- Keeps an aluminium piston from rubbing on its aluminium cylinder in a compressed-air valve drive.
- Cylinder: 83 mm bore, honed and greased.
- Piston: 82.4 mm rim with a groove 4.2 mm wide and 79.7 mm across its floor. The band has to get into this groove over the rim, as the piston is one piece.
- Motion: 22 mm strokes, out and back 60 times a day for ten years.
- Side load: greatest when the valve jams shut at 8 bar. The rack's 3.3 kN acts 14 mm off the axis and its teeth thrust sideways with 1.2 kN. About the second guide, 52 mm away, that gives (3.3 × 14 + 1.2 × 12) / 52 = 1.2 kN.
- A separate O-ring seals the air.
- Two per drive, 6,000 a year.

POM slides well on greased aluminium and does not score it. The band is a plain ring, turned from tube and cut through once.

- **Outside, 82.9 mm.** It runs 0.05 mm a side from the bore and stands 0.25 mm proud of the rim, so the band touches before the metal does.
- **Wall, 1.6 mm.** The inside is 79.7 mm, so the band rests on the groove's floor and passes side load straight into the piston.
- **Width, 4 mm.** This leaves 0.2 mm of play in the groove. The bearing pressure is 1,200 N / (82.9 × 4) = 3.6 MPa, which is low for POM.
- **Split, 2 mm.** The band must open by 2.7 mm in diameter to pass the rim, and the cut lets it spring over. The gap also leaves it room to grow when warm. As the O-ring does the sealing, air may pass through it.

The model, in build123d:

```python
"""Guide band."""

from build123d import *

PLAY = 0.1  # comes off the band's outside diameter
BORE = 83
BAND_W = 4
BAND_T = 1.6


def turned(*outline):
    """A solid of revolution about z, from (radius, z) corners."""
    with BuildPart() as part:
        with BuildSketch(Plane.XZ):
            Polygon(*outline, align=None)
        revolve(axis=Axis.Z)
    return part.part


def ring(outside, inside, height, z=0):
    return turned((inside / 2, z), (outside / 2, z), (outside / 2, z + height), (inside / 2, z + height))


def band_groove(d):
    return d - PLAY - 2 * BAND_T, BAND_W + 0.2


d = BORE

with BuildPart() as band:
    add(ring(d - PLAY, band_groove(d)[0], BAND_W, -BAND_W / 2))
    with Locations((-d / 2, 0)):
        Box(10, 2, BAND_W, mode=Mode.SUBTRACT)  # split, to spring into its groove

result = band.part
```
